Design the hand that shows the reading on a 63 mm dial vacuum gauge. Radii are from its axis of rotation, heights from the dial's face.

- It sweeps 258° for 100 kPa over a white dial. The marks end at 25.8 mm radius; the shortest begin at 23.2 mm. Error class is 2.5 kPa, so the tip must read finer than that.
- Hub: a 3.6 mm seat at height 2.8, with a 2.3 mm spigot whose lip is rolled over from 0.3 mm up.
- At zero its edge rests on a 1.5 mm stop pin at 20.8 mm radius. No other part of the hand may touch that pin.
- Free height: 1.3 mm (screw heads) to 5.4 mm (limit marker).
- A hairspring steadies it with only 0.013 N mm at zero. The gauge hangs upright on vibrating pumps.
- Workshop air, -50 to +60 °C.
- 50,000 a year.

With 0.013 N mm to steady it, the hand must be light and nearly balanced. I stamp it from 0.3 mm aluminium and paint it black against the white dial.

The blade reaches 25 mm, over the marks but short of their outer ends. It tapers from 2.5 mm to 0.55 mm. At the tip that width is 1.3 degrees, or 0.5 kPa, well inside the class, and still nearly twice the sheet's thickness, which a punch can cut cleanly.

Alone, the blade would pull with about 0.003 N mm under its own weight, so shaking at 4 or 5 g could overcome the spring. A fan-shaped tail, 42 degrees wide and 10.8 mm long, balances about four fifths of that and leaves 0.0006 N mm. A full balance would need a larger tail. This one passes well inside the stop pin.

Round the 2.4 mm hole a 6 mm eye gives 1.8 mm of metal for the hub's rolled lip to clamp.

CAD program (FreeCAD, mm):

```python
"""Pointer. z = 0 is its underside, on the hub's seat, 2.8 mm above the dial's face."""

import FreeCAD as App
import Part
from FreeCAD import Vector

POINTER_REACH, POINTER_ROOT, POINTER_TIP = 25, 2.5, 0.55
FAN_R, FAN_ANGLE, FAN_CORNER = 10.8, 42, 1
POINTER_T = 0.3
POINTER_EYE = 6
POINTER_HOLE = 2.4

Z = Vector(0, 0, 1)


def wedge(r, angle):
    """A slice of a disc, centred on +x."""
    slice_ = Part.makeCylinder(r, POINTER_T, Vector(0, 0, 0), Z, angle)
    return slice_.rotated(Vector(0, 0, 0), Z, -angle / 2)


def blade(reach, root, tip):
    """A tapered hand along +x."""
    outline = Part.makePolygon([
        Vector(0, -root / 2, 0),
        Vector(reach, -tip / 2, 0),
        Vector(reach, tip / 2, 0),
        Vector(0, root / 2, 0),
        Vector(0, -root / 2, 0),
    ])
    hand = Part.Face(outline).extrude(Vector(0, 0, POINTER_T))
    corners = [e for e in hand.Edges
               if e.BoundBox.ZLength > POINTER_T / 2 and e.CenterOfMass.x > reach / 2]
    return hand.makeFillet(0.4 * tip, corners)


fan = wedge(FAN_R, FAN_ANGLE).rotated(Vector(0, 0, 0), Z, 180)
fan_corners = [e for e in fan.Edges
               if e.BoundBox.ZLength > POINTER_T / 2 and e.CenterOfMass.x < -FAN_R / 2]
fan = fan.makeFillet(FAN_CORNER, fan_corners)

eye = Part.makeCylinder(POINTER_EYE / 2, POINTER_T)
hand = blade(POINTER_REACH, POINTER_ROOT, POINTER_TIP)
hole = Part.makeCylinder(POINTER_HOLE / 2, POINTER_T + 2, Vector(0, 0, -1))

pointer = eye.multiFuse([fan, hand]).removeSplitter().cut(hole)

result = pointer
Part.show(result)
```
